- Closes the rear end of a drone's fuselage and houses a 2.4 GHz receiver whose aerial is on its board.
- Datum: middle of the fuselage channel's rear edge, at its underside; y rearward, z up.
- Channel: 1.5 mm sheet, 66 mm wide, 35.5 mm high, lower corners of 3 mm radius. Two 2.5 mm floor holes at x ±6, y −5.5.
- A 22 mm tube crosses the channel at y −19, z 24. Its rubber seals, 1.5 mm thick, lie on the inside of the channel's side walls from z 10 up and reach back to y −5.
- The top cover ends at y 0. It is 67 mm wide there and rises 10.4 mm above the channel. Two of its tabs, 5 wide, 2 thick and 3 deep, reach down from z 35.5 at x ±28, y −3.
- A 60 mm satellite aerial, screwed to the cover, overhangs: centre y −2, underside z 46.6.
- A 12 mm push button goes through the floor at y 22, pressed from below.
- Receiver board: 16 × 11 × 4 mm.
- Light drizzle; 100 a year.

The receiver has to hear through the wall, so metal is out, and 100 a year doesn't justify a mould. I print it in PA12 with a 1.6 mm wall and paint it.

The shape carries the channel and cover round in a half circle of about 33 mm radius, with the same rounded lower edge. An 18 mm wide tongue reaches 10 mm into the channel and lies on its floor, with two 1.7 mm pilot holes for tapping screws from below.

Those screws hold only the bottom. At the top, two side lugs 7 mm deep have slots for the cover's tabs, with 0.4 mm of play before and behind, so closing the cover locks the tail without more screws.

The roof's crown is at z 45.9, just under the aerial, so a round seat brings it up to 46.6 mm. The button gets a 12.4 mm hole. A thin upright web beside it carries the receiver.

The model, in OpenSCAD:

```openscad
// Tail. The origin is the middle of the fuselage channel's length, at its underside: the brief's datum lies at y = 149 here.

$fn = 192;

eps = 0.01;
SIDES = [-1, 1];
LEAD_IN = 0.5;
PILOT = 1.7;
BODY_HALF = 33;
BODY_END = 149;
RIM = 35.5;
SHEET = 1.5;
SHELL = 1.6;
WELL_WALL = 1.2;
SEAL_T = 1.5;
BAY_HALF = 24;
COVER_HALF = 33.5;
COVER_HIGH = 10.4;
COVER_N = 4.6;
TONGUE_HALF = 9;
TONGUE_REACH = 10;
TONGUE_TOP = 7;
END_SCREWS = [6, 143.5];  // nose and tail reach into the channel
TAIL_LUG = 7;
TAB_Y = 146;
TAB_T = 2;
TAB_H = 3;
TAB_PLAY = 0.4;
GPS_D = 60;
GPS_Y = 147;
GPS_Z = 46.6;
GPS_PAD = 3;
RECEIVER_L = 16;
RECEIVER_H = 11;
RECEIVER_AT = [21, 158, 8];
BUTTON_Y = 171;
BUTTON_D = 12;

// Half a superelliptic arch from (half, 0) to (0, high): n = 2 is an ellipse, more is fuller.
function arch(half, high, n, count = 64) = [
    for (k = [0 : count])
        let (t = 90 * k / count, r = pow(pow(cos(t), n) + pow(sin(t), n), -1 / n))
            [half * r * cos(t), high * r * sin(t)]
];

// The tail's round body and roof, inset by wall.
module form(wall, angle = 360) {
    round_r = 2 * SHEET - wall;
    translate([0, BODY_END, 0])
        rotate_extrude(angle = angle)
            polygon(concat(
                [[0, wall]],
                [for (k = [0 : 16]) let (a = -90 + 90 * k / 16)
                    [BODY_HALF - wall - round_r + round_r * cos(a), wall + round_r + round_r * sin(a)]],
                [[BODY_HALF - wall, RIM]],
                [for (p = arch(COVER_HALF - wall, COVER_HIGH - wall, COVER_N)) [p[0], RIM + p[1]]]
            ));
}

// The seat of the satellite aerial, which cover and tail share.
module aerial_pad() {
    translate([0, 0, GPS_Z - GPS_PAD])
        linear_extrude(GPS_PAD)
            intersection() {
                translate([0, GPS_Y]) circle(GPS_D / 2 - 1.5);
                translate([-GPS_D / 2, BODY_END]) square([GPS_D, GPS_D]);
            }
}

// The block by which the tail lies on the channel's floor.
module end_tongue() {
    difference() {
        translate([-TONGUE_HALF, BODY_END, 0])
            rotate([90, 0, 90])
                linear_extrude(2 * TONGUE_HALF)
                    polygon([
                        [2.5, 1], [2.5, TONGUE_TOP / 2], [0, TONGUE_TOP],
                        [-TONGUE_REACH, TONGUE_TOP], [-TONGUE_REACH, SHEET + LEAD_IN],
                        [LEAD_IN - TONGUE_REACH, SHEET], [0, SHEET], [0, 1]
                    ]);
        for (s = SIDES)
            translate([s * END_SCREWS[0], END_SCREWS[1], 0])
                cylinder(h = TONGUE_TOP + eps, d = PILOT, $fn = 96);
    }
}

module lugs() {
    translate([0, BODY_END, RIM - TAB_PLAY - TAIL_LUG])
        linear_extrude(TAIL_LUG)
            difference() {
                circle(BODY_HALF - SHELL / 2);
                square([2 * (BAY_HALF + WELL_WALL), 2 * BODY_HALF], center = true);
                for (s = SIDES)
                    translate([s * (BODY_HALF - SHEET) - SEAL_T - TAB_PLAY, -BODY_HALF])
                        square([2 * (SEAL_T + TAB_PLAY), BODY_HALF]);
                translate([-BODY_HALF, -TAIL_LUG - BODY_HALF])
                    square([2 * BODY_HALF, BODY_HALF]);
            }
}

// its roof is parted from the cover under the aerial, so that the cover fits the printer
module tail() {
    difference() {
        union() {
            difference() {
                form(0, 180);
                form(SHELL);
            }
            end_tongue();
            aerial_pad();
            lugs();
        }
        translate([-BODY_HALF, TAB_Y - TAB_T / 2 - TAB_PLAY, RIM - TAB_H - TAB_PLAY])
            cube([2 * BODY_HALF, TAB_T + 2 * TAB_PLAY, TAB_H + TAB_PLAY]);
        // safety button and receiver
        translate([0, BUTTON_Y, -SHELL])
            cylinder(h = 3 * SHELL, d = BUTTON_D + 0.4);
    }
    translate([RECEIVER_AT[0] - SHELL, RECEIVER_AT[1] - RECEIVER_L / 2, SHELL / 2])
        cube([SHELL, RECEIVER_L, RECEIVER_AT[2] + RECEIVER_H - SHELL / 2]);
}

tail();
```
